The stepper in our electric cylinder drives the screw 1:1 through a round-tooth belt of 3 mm pitch, 9 mm wide. The pulley on the screw has 24 teeth. This is the motor's pulley, and it must keep the belt on, because the other one has no flanges.

From the shaft's end, z = 0, the belt's middle is at 12.5 mm. The shaft is 7.98 mm across as far as a shoulder at z = 19, where it steps up to 10 mm, with two flats 90 degrees apart, 0.5 mm deep and 6 mm long from the end. The motor's pilot face is at z = 20.9. The housing's floor lies 1 mm beyond the shaft's end.

Flanges are stamped washers of 24.6 x 1 mm with a 19 mm bore. Torque reaches 1.2 N m, and the two belt spans together pull 140 N. Make 10,000 a year.

The ratio and the other pulley set 24 teeth. At 10,000 a year they needn't be cut one pulley at a time: they are hobbed along a bar of 6061-T6, many pulleys long, which is then turned, bored and parted to length. Extruded teeth would be too coarse: some 0.2 mm on the diameter makes 0.3 mm over the 12 teeth in mesh, and the belt's 1.7 mm teeth have only 0.2 mm of play in the 1.9 mm gaps.

The toothed face is 10 mm wide, which gives the 9 mm belt 0.5 mm a side. Beyond each end of the teeth is a 19 mm seat for a flange washer, and a rim swaged out to 19.8 mm holds it, with no extra fasteners.

A 17 mm hub below the teeth carries two M3 set screws, 3 mm from the end and 90 degrees apart, one on each flat. At 1.2 N m the force at the flats' 3.5 mm radius is 343 N, shared by both. The whole is 19 mm long, so it ends at the shaft's shoulder, 1.9 mm short of the motor's pilot.

CAD program (CadQuery, mm):

```python
"""Motor pulley."""

import math
import cadquery as cq

EDGE = 0.3  # chamfer of small bores and tapped holes
BELT_PITCH = 3
PULLEY_TEETH = 24
BELT_LAND = 0.38
PITCH_R = PULLEY_TEETH * BELT_PITCH / (2 * math.pi)
PULLEY_D = 2 * (PITCH_R - BELT_LAND)
TOOTH_GAP_W, TOOTH_GAP_DEPTH, TOOTH_TIP_R = 1.9, 1.3, 0.25
PULLEY_L, PULLEY_FACE, PULLEY_HUB_D, PULLEY_HUB_L, PULLEY_BORE_D = 19, 10, 17, 7.5, 8
FLANGE_BORE_D = 19
FLANGE_T = 1
STAKE_D, STAKE_H = 19.8, 0.5  # rim swaged over a flange
SET_SCREW_Z = 3
SET_SCREW_ANGLES = (0, 90)

TEETH_TOP = PULLEY_HUB_L + PULLEY_FACE

teeth = (
    cq.Workplane("XY", origin=(0, 0, PULLEY_HUB_L))
    .circle(PULLEY_D / 2)
    .extrude(PULLEY_FACE)
    .polarArray(PULLEY_D / 2, 0, 360, PULLEY_TEETH)
    .slot2D(2 * TOOTH_GAP_DEPTH, TOOTH_GAP_W)
    .cutBlind(PULLEY_FACE)
    .edges("|Z")
    .filter(lambda e: math.hypot(e.Center().x, e.Center().y) > PULLEY_D / 2 - 0.1)
    .fillet(TOOTH_TIP_R)
)

# Hub and flange seats
low, high = PULLEY_HUB_L - FLANGE_T, TEETH_TOP + FLANGE_T
hub = (
    cq.Workplane("XZ")
    .polyline([
        (0, 0),
        (PULLEY_HUB_D / 2 - EDGE, 0),
        (PULLEY_HUB_D / 2, EDGE),
        (PULLEY_HUB_D / 2, low - STAKE_H),
        (STAKE_D / 2, low - STAKE_H),
        (STAKE_D / 2, low),
        (FLANGE_BORE_D / 2, low),
        (FLANGE_BORE_D / 2, high),
        (STAKE_D / 2, high),
        (STAKE_D / 2, high + STAKE_H),
        (0, high + STAKE_H),
    ])
    .close()
    .revolve(360, (0, 0, 0), (0, 1, 0))
)

wheel = (
    hub.union(teeth)
    .faces(">Z")
    .workplane(origin=(0, 0, PULLEY_L))
    .hole(PULLEY_BORE_D)
    .faces("<Z or >Z")
    .edges(cq.selectors.RadiusNthSelector(0))
    .chamfer(EDGE)
)

set_screw = cq.Workplane("YZ", origin=(0, 0, SET_SCREW_Z)).circle(3 / 2).extrude(PULLEY_HUB_D)  # M3
for a in SET_SCREW_ANGLES:
    wheel = wheel.cut(set_screw.rotate((0, 0, 0), (0, 0, 1), a))

result = wheel
```
